A vacuum pump needs a flap that lets gas and oil out of a 4 mm port and shuts again by itself. Each pump has two such valves, which makes 2,000 flaps a year.

Take the port's centre as datum. The port opens in a flat iron face, at least 9 mm wide, that runs 22 mm to either side. An M3 thread lies 15 mm along the face. A rigid stop is screwed down on top of the flap. It presses the flap flat from 11 mm outward, on the screw's side, and from there leans away at 6° until 4.4 mm beyond the port.

The flap should begin to open at 0.1 bar and hold 1 bar from outside when shut. With two vanes passing per turn at 1,400 rpm, it may move 2,800 times a minute, all day. It lies in mineral oil that can carry some water.

The flap is its own spring, so its thickness settles both opening and life. At 0.15 mm, with 11 mm free between clamp and port, it bends about 1 mm per newton. A pressure of 0.1 bar on the 4 mm port gives 0.13 N and lifts it 0.13 mm. At 0.3 mm thick it would be eight times as stiff and hardly open.

Its tip meets the stop when the port is about 1 mm open. The stress is then 1.5 × 190,000 × 0.15 × 1 / 11² = 350 MPa, which hard-rolled 301 can repeat. This stainless grade also stands water in the oil.

The strip is 24 × 8 mm. It covers at least 2 mm of face all round the port and fits the 9 mm flat. A 3.4 mm hole takes the screw.

Laser cutting needs no press tool for 2,000 a year. Electropolishing then smooths the cut edges, where fatigue cracks would start.

CAD program (OpenSCAD, mm):

```openscad
// Valve reed.

$fn = 96;

CLEAR_3 = 3.4;
VALVE_SCREW = 15;
REED_W = 8;
REED_T = 0.15;
REED_END = 4.5;
REED_R = 2;

module reed_outline() {
    difference() {
        translate([VALVE_SCREW / 2, 0])
            offset(r = REED_R)
                square([VALVE_SCREW + 2 * REED_END - 2 * REED_R, REED_W - 2 * REED_R], center = true);
        translate([VALVE_SCREW, 0])
            circle(d = CLEAR_3);
    }
}

linear_extrude(height = REED_T)
    reed_outline();
```
